A curved door turns about an upright axis on two arms, one above and one below. Each arm needs a hub on a ball bearing, and one design must serve both ends. Heights are from the bearing's outer face.

- Bearing 608 (8 × 22 × 7 mm), from 0 to 7 mm. Its outer ring turns with the hub.
- A 10 mm washer and a screw head hold the inner ring from the far side, up to 11 mm.
- The arm is 3 mm thick, with a 28.3 mm bore. It lies on the hub at 9 mm.
- At the lower end a belt pulley, also bored 28.3 mm, lies against the hub at 4 mm from the other side.
- Arm and pulley have 3.4 mm holes every 60 degrees on a 38 mm circle.
- Nothing may stand higher than 19 mm.
- Torque 2.2 N m, about 6 rpm, over 90 degrees.
- Quantity: 400 a year.

Bearing seat and both locating spigots must run true to one axis, so this is a turned part, in 6061-T6. A 48 mm flange fills the 5 mm between pulley and arm. A 28 mm spigot on each side centres its neighbour.

The seat is bored to 21.99 mm for a light press on the outer ring, with a 0.5 mm lead-in. Behind it the bore is 19 mm. That leaves a 1.5 mm shoulder for the ring and lets the washer and screw head through. The hub is 12 mm long, so the arm's spigot ends level with the arm and the screw head stays inside.

Six M3 threads go through the flange. Three hold the arm and three the pulley, so one hub serves both ends. The torque puts 2.2 / 0.019 = 116 N on three screws, about 39 N each.

The model, in CadQuery:

```python
"""Door hub."""

import cadquery as cq

BEARING = (8, 22, 7)
BEARING_SEAT = BEARING[1] - 0.01  # M7
HUB_D, HUB_L, HUB_FLANGE, HUB_BORE, HUB_CIRCLE = 28, 12, (48, 4, 9), 19, 19

edge = 0.5
d, start, end = HUB_FLANGE

# A stepped round piece with chamfered ends, less the bore and the bearing seat
part = (
    cq.Workplane("XZ")
    .polyline([
        (BEARING_SEAT / 2 + edge, 0),
        (HUB_D / 2 - edge, 0),
        (HUB_D / 2, edge),
        (HUB_D / 2, start),
        (d / 2, start),
        (d / 2, end),
        (HUB_D / 2, end),
        (HUB_D / 2, HUB_L - edge),
        (HUB_D / 2 - edge, HUB_L),
        (HUB_BORE / 2, HUB_L),
        (HUB_BORE / 2, BEARING[2]),
        (BEARING_SEAT / 2, BEARING[2]),
        (BEARING_SEAT / 2, edge),
    ])
    .close()
    .revolve(360, (0, 0, 0), (0, 1, 0))
)

# Three screws from 0 degrees hold the pulley, and three from 60 the arm.
screws = cq.Workplane("XY").polarArray(HUB_CIRCLE, 90, 360, 6).circle(3 / 2).extrude(HUB_L)

result = part.cut(screws)
```
